Side frame of a tracked pool robot; it carries two wheels and the brush gearing. 50,000 a year, in chlorinated water.

Datum: front wheel axis on the hull-side face. Positions are (rearward, up); "out" is away from the hull, in mm.

- Wheel bushes, bore 22.8: (0, 0) and (203, 0), from 9 to 42 out; each has notches 17.5 above and below for keys.
- Idler gear, bore 12.3: (-14.3, -42.7), from 9.5 out.
- Brush bush, 20 diameter: (-39.4, -30.8), flange seat 6.8 out; its flange has notches 12.2 above and below for keys.
- Motor nose, 28 diameter: (46.2, 21.6), to 6 out.
- Hull bosses, 7.8 diameter, 10 high: (0, 49), (203, 49), (203, -49), (96.5, -49).
- Shell screws: (63.5, 63), (139.5, 63), seats 11.7 out.
- Side plate: seat 42 out at (101.5, 0), hooks 22 above and below, locating ribs from 36.2 above and below.
- The track starts 16.5 out.
- Wheels: their gears start 10.6 out, within radius 31.5 and from radius 66 to 71.5; their rims start 18.6 out.
- Retainers on the stub ends, 44 out, and a washer on the idler's pin, 18.5 out, each held by a 4.2 × 16 screw.
- Hull wall: 0.5 inside the datum face at the top, 2.1 at the floor. Its rim is up to 79 up, with a notch round the motor nose; the frame closes the gap along both, so that the pump draws through the filter.
- Hull lip at the nose: reaches 5.4 out, forward of -44.9, about 50 to 58 up.
- Loads: 80 N per wheel at 36.5 out; 410 N on the idler at 16.5 out when the brush jams.

The frame needs many accurate seats on one piece, so I injection mould it in ABS as a tray with 2.5 mm walls. It is 14 mm deep, which stays inside the track.

The wheel stubs are hollow, 22.6 mm outside and about 17 mm inside. At the bush seat, 80 N × 27.5 mm on a section modulus of 770 mm³ gives 3 MPa. Eight ribs spread each stub's load into the tray.

The jammed idler decides the rest. Its 12 mm pin has a screw hole down the middle: 410 N × 7.3 mm / 169 mm³ = 18 MPa at the root. The pin stands on a ribbed collar, and an 18 mm wide hollow beam ties that collar to the front stub, so that the pin stays upright and the teeth stay in mesh.

Cups fit over the hull's bosses. A hollow tower in the middle carries the side plate, with two slots for its hooks.

The part in build123d (millimetres):

```python
"""Left frame. x points out of the hull, y rearward and z up; the brief's datum lies at x 147, y -101.5, z 89."""

import math
from build123d import *

WALL = 2.5
DRAFT = 1
SHUT_OFF = 3.5  # the lean of edges where the halves of a mould close on each other
SEAT = 0.05  # the bead's play on the hull's wall, kept small so that the pump draws through the filter
CUT = Mode.SUBTRACT
BOSS, PILOT, HOLE = 7.6, 2.8, 3.9
AXLE_Y, AXLE_Z = 101.5, 89
STUB_D = 22.6
STUB_END = 191
STUB_RIBS = 8
BUSH_D = 27
BUSH_X = 156
MODULE = 1.5
GEAR_X = 156.5
RING_TEETH, PINION_TEETH, SUN_TEETH, IDLER_TEETH, BRUSH_TEETH = 90, 22, 40, 20, 17
PINION_ANGLE, BRUSH_ANGLE, BRUSH_OFFSET = 25, 218, 50  # about the front axle, from +y toward +z
IDLER_PIN_D = 12
IDLER_SCREW_X = 165.5
IDLER_COLLAR_D = 19
IDLER_RIBS = 6
IDLER_BEAM, FRAME_RIB_X = 18, GEAR_X - 0.9
BRUSH_BUSH_D = 20
BRUSH_SEAT_X = 153.8
FLANK_X = 161
NOSE_HEM = 132
TAIL_HEM = 122
SHELL_EARS = (-38, 38)
SHELL_EAR_Z = 152
FRAME_X, FRAME_R, FRAME_DEPTH = 147, 82, 14
FRAME_SCREWS, FRAME_SCREW_X = [(-101.5, 138), (101.5, 138), (101.5, 40), (-5, 40)], 157
TOWER_X, TOWER_SIZE, HOOK_Z = 189, (26, 72), 22
TUB_HALF, TUB_FLOOR, TUB_TOP, HOOD_R = 146.5, 18, 168, 66
STEP_X, STEP_Y, RIM_RISE, TAIL_LIP_Y = 152.5, -146, 4, 149  # the frames' step at the nose; the rim stands so high inside the shell's hem
NOSE_END = 153
NOSE_D = 28


def about_axle(distance, angle):
    return -AXLE_Y + distance * math.cos(math.radians(angle)), AXLE_Z + distance * math.sin(math.radians(angle))


IDLER_OFFSET, IDLER_REACH = MODULE * (SUN_TEETH + IDLER_TEETH) / 2, MODULE * (IDLER_TEETH + BRUSH_TEETH) / 2
IDLER_ANGLE = BRUSH_ANGLE + math.degrees(math.acos((IDLER_OFFSET**2 + BRUSH_OFFSET**2 - IDLER_REACH**2) / (2 * IDLER_OFFSET * BRUSH_OFFSET)))
FRONT_AXLE, REAR_AXLE = (-AXLE_Y, AXLE_Z), (AXLE_Y, AXLE_Z)
PINION = about_axle(MODULE * (RING_TEETH - PINION_TEETH) / 2, PINION_ANGLE)
IDLER = about_axle(IDLER_OFFSET, IDLER_ANGLE)
BRUSH = about_axle(BRUSH_OFFSET, BRUSH_ANGLE)
SIDE = Plane.YZ  # outlines in y and z, heights along x


def slope(angle):
    return math.tan(math.radians(angle))


def polar(r, angle, centre=(0, 0)):
    return centre[0] + r * math.cos(math.radians(angle)), centre[1] + r * math.sin(math.radians(angle))


def both(half):
    """The corners of one half, and their mirror image about x = 0."""
    return [*half, *[(-c[0], *c[1:]) for c in reversed(half)]]


def oblong(width, depth, radius=0, at=(0, 0)):
    return [(at[0] + i * width / 2, at[1] + j * depth / 2, radius) for i, j in ((1, -1), (1, 1), (-1, 1), (-1, -1))]


def outline(corners, grow=0, z=0):
    """A closed wire through corners (x, y, radius), moved outward by grow."""
    points = [Vector(c[0], c[1], z) for c in corners]
    hand = math.copysign(1, sum(a.X * b.Y - a.Y * b.X for a, b in zip(points, points[1:] + points[:1])))
    bends = []
    for before, here, after, corner in zip(points[-1:] + points, points, points[1:] + points[:1], corners):
        a, b = (here - before).normalized(), (after - here).normalized()
        moved = here + Vector(a.Y + b.Y, -a.X - b.X) * (hand * grow / (1 + a.dot(b)))
        if len(corner) > 2 and corner[2]:
            radius, half = max(corner[2] + grow * math.copysign(1, hand * a.cross(b).Z), 0.2), math.acos(a.dot(b)) / 2
            reach = radius * math.tan(half)
            bends.append([moved - a * reach, moved + (b - a).normalized() * radius * (1 / math.cos(half) - 1), moved + b * reach])
        else:
            bends.append([moved])
    edges = []
    for bend, following in zip(bends, bends[1:] + bends[:1]):
        edges += [Edge.make_three_point_arc(*bend)] if len(bend) > 1 else []
        edges += [Edge.make_line(bend[-1], following[0])] if (bend[-1] - following[0]).length > 1e-6 else []
    return Wire(edges)


def prism(corners, z0, z1, draft=DRAFT, grow=0, plane=Plane.XY):
    """The outline at z0, run to z1 and narrowing by the draft (widening, if that is negative)."""
    if not draft:
        return plane * Solid.extrude(Face(outline(corners, grow, z0)), (0, 0, z1 - z0))
    return plane * Solid.make_loft([outline(corners, grow, z0), outline(corners, grow - abs(z1 - z0) * slope(draft), z1)], ruled=True)


def cone(d, z0, z1, draft=0.6, at=(0, 0), plane=Plane.XY):
    """A boss or core pin of diameter d at z0, narrowing toward z1."""
    base = Plane((at[0], at[1], z0), x_dir=(1, 0, 0), z_dir=(0, 0, z1 - z0))
    height = abs(z1 - z0)
    return plane * (Solid.make_cone(d / 2, d / 2 - height * slope(draft), height, base) if draft else Solid.make_cylinder(d / 2, height, base))


def turned(profile, angle=360):
    """A solid of revolution about z from corners (r, z, radius)."""
    return Solid.revolve(Plane.XZ * Face(outline(profile)), angle, Axis.Z)


def block(x0, x1, y0, y1, z0, z1):
    return Solid.make_box(abs(x1 - x0), abs(y1 - y0), abs(z1 - z0), Plane((min(x0, x1), min(y0, y1), min(z0, z1))))


def pilot(z0, z1, at=(0, 0), d=PILOT, plane=Plane.XY):
    """The cored hole for a thread-forming screw that enters at z0, with its lead-in."""
    lead = z0 + math.copysign(0.5, z1 - z0)
    return [cone(d + 1.1, z0, lead, 45, at, plane), cone(d + 0.08, z0, z1, 0.5, at, plane)]


def stadium(radius, x0, x1, draft=0):
    return prism(oblong(2 * (AXLE_Y + radius), 2 * radius, radius, (0, AXLE_Z)), x0, x1, draft, plane=SIDE)


def frame_form(depth=0):
    """A tray round both wheels; it steps outward where the shell's nose comes down."""
    end = FRAME_X + FRAME_DEPTH
    step = prism([(-200, 122), (STEP_Y, 122, 3), (STEP_Y, 190), (-200, 190)], FRAME_X - 1, STEP_X + depth, 3, grow=depth, plane=SIDE)
    tray = stadium(FRAME_R - depth, end + depth, FRAME_X + depth, DRAFT)
    return (tray.fillet(depth / 2, tray.faces().sort_by(Axis.X)[0].edges()) if depth else tray) - step


def idler_beam(depth=0):
    """Ties the idler's collar to the front stub, so that the pin stays upright when the brush jams. It is hollow between their walls."""
    along = Plane((0, *FRONT_AXLE), (0, *polar(1, IDLER_ANGLE)), (1, 0, 0))
    beam = prism(oblong(IDLER_OFFSET, IDLER_BEAM, at=(IDLER_OFFSET / 2, 0)), FRAME_X, FRAME_RIB_X - depth, DRAFT, -depth, along)
    return beam.cut(*[cone(d - 2 * (WALL - depth), FRAME_X, GEAR_X, -DRAFT, at, SIDE) for d, at in ((STUB_D, FRONT_AXLE), (IDLER_COLLAR_D, IDLER))])


TUB_PLAN, TUB_DRAFT = [(TUB_HALF, -171.8, 10), (TUB_HALF, 156.8, 4), (132, 167.5, 40)], 0.6
TUB_BOTTOM = [(-190, 121.3), (-75, 119, HOOD_R), (-73.5, 44, 12), (-35, TUB_FLOOR, 20), (140, TUB_FLOOR, 20), (190, 72), (190, 200), (-190, 200)]


def tub_form(depth=0):
    return prism(both(TUB_PLAN), TUB_TOP + 10, 0, TUB_DRAFT, 0.1 - depth) & prism(TUB_BOTTOM, -200, 200, 0, -depth, SIDE)


def tub_top(grow=0):
    """What is cut away above the walls, with a notch for the noses of both motor carriers."""
    y, z, r = *PINION, NOSE_D / 2 + 0.4
    flare = (TUB_TOP - z + r) * slope(SHUT_OFF)
    edge = [(-200, NOSE_HEM + 10), (STEP_Y + 2, NOSE_HEM + 10), (-120, TUB_TOP), (y - r - flare, TUB_TOP), (y - r, z - r - 0.6, r - 1), (y + r, z - r - 0.6, r - 1), (y + r + flare, TUB_TOP),
            (105, TUB_TOP), (TAIL_LIP_Y - 4, TAIL_HEM + RIM_RISE), (200, TAIL_HEM + RIM_RISE), (200, 300), (-200, 300)]
    return prism(edge, -300, 300, 0, grow, SIDE)


side = 1

inner, rib_top, brush_room = FRAME_X + WALL, FRAME_RIB_X, cone(25.2, BRUSH_SEAT_X, BUSH_X + 1, 0, BRUSH, SIDE)
with BuildPart() as frame:
    add(frame_form() - frame_form(WALL))
    for axle in (FRONT_AXLE, REAR_AXLE):
        # ribs brace the stub against the track's pull, and seat the bush
        at_axle = Plane((0, *axle), (0, 1, 0), (1, 0, 0))
        fall = at_axle * turned([(0, inner - 1), (92, inner - 1), (92, rib_top), (22, rib_top), (20, BUSH_X), (0, BUSH_X)])
        for k in range(STUB_RIBS):
            rib = at_axle * (Rot(0, 0, 360 * k / STUB_RIBS) * prism(oblong(79, 2, at=(49.5, 0)), inner - 0.5, BUSH_X + 1, 0.5))
            add((rib & fall & frame_form(WALL / 2)) - brush_room)
        add(cone(STUB_D, inner, STUB_END, 0.5, axle, SIDE))
        add(cone(STUB_D - 5.6, FRAME_X, STUB_END - 3, 0.5, axle, SIDE), mode=CUT)
        add(cone(9, STUB_END - 1, STUB_END - 16, 0.6, axle, SIDE))
        add(pilot(STUB_END, STUB_END - 16, axle, 3.4, SIDE), mode=CUT)
        add([prism(oblong(4.1, 3.6, at=(axle[0], axle[1] + up * (BUSH_D / 2 + 3.2))), inner, BUSH_X + 2.2, 0.5, plane=SIDE) for up in (1, -1)])
    # the idler's pin stands on a hollow, ribbed collar
    at_idler = Plane((0, *IDLER), (0, *polar(1, IDLER_ANGLE)), (1, 0, 0))
    add([cone(IDLER_COLLAR_D, inner, GEAR_X - 0.3, DRAFT, IDLER, SIDE), cone(IDLER_PIN_D, GEAR_X - 0.3, IDLER_SCREW_X, 0.5, IDLER, SIDE)])
    add([at_idler * (Rot(0, 0, 360 * k / IDLER_RIBS) * prism(oblong(28, 2, at=(22, 0)), inner - 0.5, rib_top, 0.5)) & frame_form(WALL / 2) for k in range(IDLER_RIBS)])
    add(idler_beam())
    add([brush_room, idler_beam(WALL), cone(IDLER_COLLAR_D - 6, FRAME_X, GEAR_X - 3.8, DRAFT, IDLER, SIDE), *pilot(IDLER_SCREW_X, FRAME_X, IDLER, 3.4, SIDE)], mode=CUT)
    # collars for the brush bush and the motor carrier
    add([cone(25.6, inner, BRUSH_SEAT_X, DRAFT, BRUSH, SIDE), cone(NOSE_D + 5.8, inner, NOSE_END, DRAFT, PINION, SIDE)])
    add([prism(oblong(3, 1.6, at=(BRUSH[0], BRUSH[1] + up * 11.2)), BRUSH_SEAT_X, BRUSH_SEAT_X + 1.8, 0, plane=SIDE) for up in (1, -1)])  # keys
    add([cone(BRUSH_BUSH_D + 0.25, FRAME_X, BRUSH_SEAT_X, 0.5, BRUSH, SIDE), cone(NOSE_D + 0.35, FRAME_X, NOSE_END, 0.5, PINION, SIDE), cone(NOSE_D + 1.7, FRAME_X, FRAME_X + 1, 45, PINION, SIDE)], mode=CUT)
    # cups over the chassis's bosses
    add([cone(BOSS + 5.6, inner, FRAME_SCREW_X + WALL, DRAFT, at, SIDE) for at in FRAME_SCREWS])
    add([cone(BOSS + 0.8, FRAME_X, FRAME_SCREW_X, DRAFT, at, SIDE) for at in FRAME_SCREWS], mode=CUT)
    add([cone(HOLE, FRAME_X, FRAME_SCREW_X + 3, 0, at, SIDE) for at in FRAME_SCREWS], mode=CUT)
    # bosses and notches for the shell's ears
    for y in SHELL_EARS:
        add(cone(BOSS + 0.2, inner, FLANK_X - WALL + 0.15, 0.6, (y, SHELL_EAR_Z), SIDE))
        add(pilot(FLANK_X - WALL + 0.15, FRAME_X, (y, SHELL_EAR_Z), plane=SIDE), mode=CUT)
        add(prism(oblong(18.6, 12, at=(y, AXLE_Z + FRAME_R)), FLANK_X - WALL - 0.2, FLANK_X + 2, -DRAFT, plane=SIDE), mode=CUT)
    # the tower that the side plate hooks into
    tower = oblong(*TOWER_SIZE, 4, (0, AXLE_Z))
    add(prism(tower, TOWER_X, inner, -DRAFT, plane=SIDE))
    add(prism(tower, TOWER_X - WALL, FRAME_X, -DRAFT, -WALL, SIDE), mode=CUT)
    add([prism(oblong(12, 4.4, at=(0, AXLE_Z + up * (HOOK_Z - 2.1))), TOWER_X - 3, TOWER_X, 0, plane=SIDE) for up in (1, -1)], mode=CUT)
    # stiffening ribs
    add([prism(oblong(2 * AXLE_Y - 50, 1.8, at=(0, AXLE_Z + up * 45)), inner, rib_top - 0.4, plane=SIDE) for up in (1, -0.85)])
    # a bead bears on the chassis's wall all along its rim, and round the motor's notch
    add(((tub_top(3.5) - tub_top(0.5)) & block(TUB_HALF - 2, FRAME_X + 1, STEP_Y + 0.1, TAIL_LIP_Y - 0.1, 0, 200)) - tub_form(-SEAT))
    if side < 0:
        mirror(about=Plane.YZ, mode=Mode.REPLACE)

result = frame.part
```
